A flat reducer bends a robot's wrist. Its open outer end needs a lid that keeps grease in and coolant out, and the lid lies in the reducer's clamped joint.

- Reducer case: 240 mm outside, 180 mm bore. The rotating carrier ends 10 mm below the case's face.
- Twelve M8 screws on a 221 mm circle pass through lid and case into the hand, each on a 16 mm hardened washer and tightened to 43 N m.
- The joint must carry 4.9 kN m by friction.
- An M10 × 1 grease plug must be reachable from outside.
- The lid sits far out on the arm, so mass counts.
- Wet with coolant; 60 a year.

Mass at the wrist costs torque all the way back, so the lid is aluminium. The screws set the limits: 43 N m gives about 32 kN each. Under a 16 mm washer that is 230 MPa, just below what 6061-T6 bears. Twelve of them hold 12 × 32 × 0.11 × 0.15 = 6.3 kN m by friction, more than the 4.9 asked.

The rim is 10 mm thick and 240 mm across, like the case. Inside the screws the lid rises to 18 mm over 198 mm, which leaves the washers 3.5 mm of room and gives the central plug its thread.

A spigot reaches 8 mm into the case and stays 2 mm off the turning carrier. Its groove holds a 2.5 mm O-ring in 1.95 mm of space, a squeeze of 22%.

All of it is round: turned, then drilled and tapped in a jig.

The model, in CadQuery:

```python
"""Bend cover."""

import cadquery as cq

CLEAR = {3: 3.4, 4: 4.5, 5: 5.5, 6: 6.6, 8: 9, 10: 11, 12: 13.5, 16: 17.5, 20: 22, 24: 26}
LEAD_IN = 1
SLIP = 0.04
GREASE = (10, 1)

BEND_RIM = 10
BEND_GROOVE = (176.1, -6, -2.85)

spigot = 180
flange = 240

r_spigot, r_flange, r_top = (spigot - SLIP) / 2, flange / 2, 198 / 2
cover = (
    cq.Workplane("XZ")
    .polyline([
        (0, -8),
        (r_spigot - LEAD_IN, -8),
        (r_spigot, -8 + LEAD_IN),
        (r_spigot, 0),
        (r_flange - LEAD_IN, 0),
        (r_flange, LEAD_IN),
        (r_flange, BEND_RIM - LEAD_IN),
        (r_flange - LEAD_IN, BEND_RIM),
        (r_top, BEND_RIM),
        (r_top, 18 - LEAD_IN),
        (r_top - LEAD_IN, 18),
        (0, 18),
    ])
    .close()
    .revolve(360, (0, 0, 0), (0, 1, 0))
)

d, start, end = BEND_GROOVE
groove = (
    cq.Workplane("XY", origin=(0, 0, start))
    .circle(d / 2 + 5)
    .circle(d / 2)
    .extrude(end - start)
)
cover = cover.cut(groove)

case_screws = (
    cq.Workplane("XY")
    .polarArray(221 / 2, 15, 360, 12)
    .circle(CLEAR[8] / 2)
    .extrude(BEND_RIM)
)
cover = cover.cut(case_screws)

result = (
    cover.copyWorkplane(cq.Workplane("XY", origin=(0, 0, 18)))
    .cboreHole(GREASE[0] - GREASE[1], GREASE[0], 12)
)
```
